- The input lever of a finger mechanism: a push rod swings it down over the finger, and its far end moves the links.
- Datum: its pivot; x along the finger, y away from the hand, rod in.
- Pivot: 3 mm shaft in a fixed lug 5.1 wide, radius 4.2. Flanged bushes 4.5 outside, 3 long, flange 0.75 thick, run on the shaft at both sides of the lug.
- Rod eye, 6.35 across, on a 2.98 mm pin at (-17.8, 17.5). One end of the pin is knurled to 3.025 over 2.2, and held with a drop of cyanoacrylate.
- Next link on a 2.98 mm pin at (21.3, 71.9), in a pocket 7.6 wide. Play here shows most at the fingertip.
- Swings 80° toward the finger, over a fixed band 16 to 24 ahead of the pivot and about 4 above it.
- 70 N at most from the rod, so 1.75 N·m.
- Neighbouring arches stand every 19 mm. 250 a year.

I print this solid in carbon-filled PLA, lying on its side, so the beads follow the curve and carry the bending.

The upper part is a single web 7 mm wide, which leaves 0.3 on each side in the link's pocket. A straight web would hit the fixed band at the end of the swing, so it bows backward before it reaches forward to the top pin. It is about 8 mm deep at its slim part; the whole 1.75 N·m there makes 23 MPa, so I keep it solid.

Lower down two cheeks, 13 over all with 7 between, straddle both the lug and the rod eye. Two flanges of 0.75 leave 5.5 for the 5.1 lug. The cheeks run up along the web, with a 2.5 blend where they meet the lever.

Holes are reamed: 4.5 for the bushes, 3.00 to grip the knurl of the rod's pin, and 3.02 at the top, where play matters most.

The part in CadQuery (millimetres):

```python
"""Arch. The input link; its forked lever takes the rod."""

import math
import cadquery as cq


def polar(radius, angle):
    return cq.Vector(radius * math.cos(math.radians(angle)), radius * math.sin(math.radians(angle)))


pin_d = 3
press_hole = pin_d
close_hole = pin_d + 0.02  # at the arch's top, whose play shows most at the fingertip
link_width = 13
tongue_width = 7
eye_r = 3.5
lead_chamfer = 0.3
bush_seat = 4.5
lever_length, lever_angle = 25, 135.5
arch_chord, arch_angle = 75, 73.5
arch_back = [(-5, 2), (-8, 12), (-11.5, 33), (-7.5, 52), (3.5, 66)]
arch_front = [(3, 1), (-0.5, 12), (-3, 33), (0.5, 48.5), (9, 60.5)]
arch_end_angle = 22
hub_r = 4.3
arch_start_angle, cheek_rise, cheek_angle, cheek_blend = 108, 17.5, 111, 2.5
knuckle_lug_r = 4.2
lever_pin = polar(lever_length, lever_angle)
arch_pin = polar(arch_chord, arch_angle)


def bar(length, angle, r):
    """A round-ended bar from the origin, as thick as one cheek."""
    middle = polar(length / 2, angle)
    return (
        cq.Workplane("XY", origin=(middle.x, middle.y, tongue_width / 2))
        .slot2D(length + 2 * r, 2 * r, angle)
        .extrude((link_width - tongue_width) / 2)
    )


def pivot_hole(p, d, width):
    """A reamed hole with a lead-in at each mouth: pins are pressed into the forks and run in the tongues."""
    r, mouth = d / 2, width / 2
    return (
        cq.Workplane("XZ")
        .polyline([
            (0, -mouth),
            (r + lead_chamfer, -mouth),
            (r, lead_chamfer - mouth),
            (r, mouth - lead_chamfer),
            (r + lead_chamfer, mouth),
            (0, mouth),
        ])
        .close()
        .revolve(360, (0, 0, 0), (0, 1, 0))
        .translate(p)
    )


back_end = arch_pin + polar(eye_r, arch_end_angle + 90)
front_end = arch_pin + polar(eye_r, arch_end_angle - 90)
tangents = [polar(1, arch_start_angle), polar(1, arch_end_angle)]

arch = (
    cq.Workplane("XY")
    .spline(arch_back + [back_end], tangents=tangents)
    .threePointArc(arch_pin + polar(eye_r, arch_end_angle), front_end)
    .spline(arch_front + [front_end], tangents=tangents)
    .moveTo(*arch_front[0])
    .lineTo(*arch_back[0])
    .wire()
    .extrude(tongue_width / 2, both=True)
)
arch = arch.cut(cq.Workplane("XY").circle(knuckle_lug_r + 0.6).extrude(tongue_width, both=True))

# two plates, one on each side of the middle
corner = polar(cheek_rise, (lever_angle + cheek_angle) / 2)
cheek = (
    bar(lever_length, lever_angle, eye_r)
    .union(bar(cheek_rise, cheek_angle, hub_r))
    .edges("|Z")
    .edges(cq.selectors.NearestToPointSelector((corner.x, corner.y, (tongue_width + link_width) / 4)))
    .fillet(cheek_blend)
)
arch = arch.union(cheek).union(cheek.mirror("XY"))

arch = (
    arch.cut(pivot_hole(cq.Vector(0, 0, 0), bush_seat, link_width))
    .cut(pivot_hole(lever_pin, press_hole, link_width))
    .cut(pivot_hole(arch_pin, close_hole, tongue_width))
)

result = arch
```
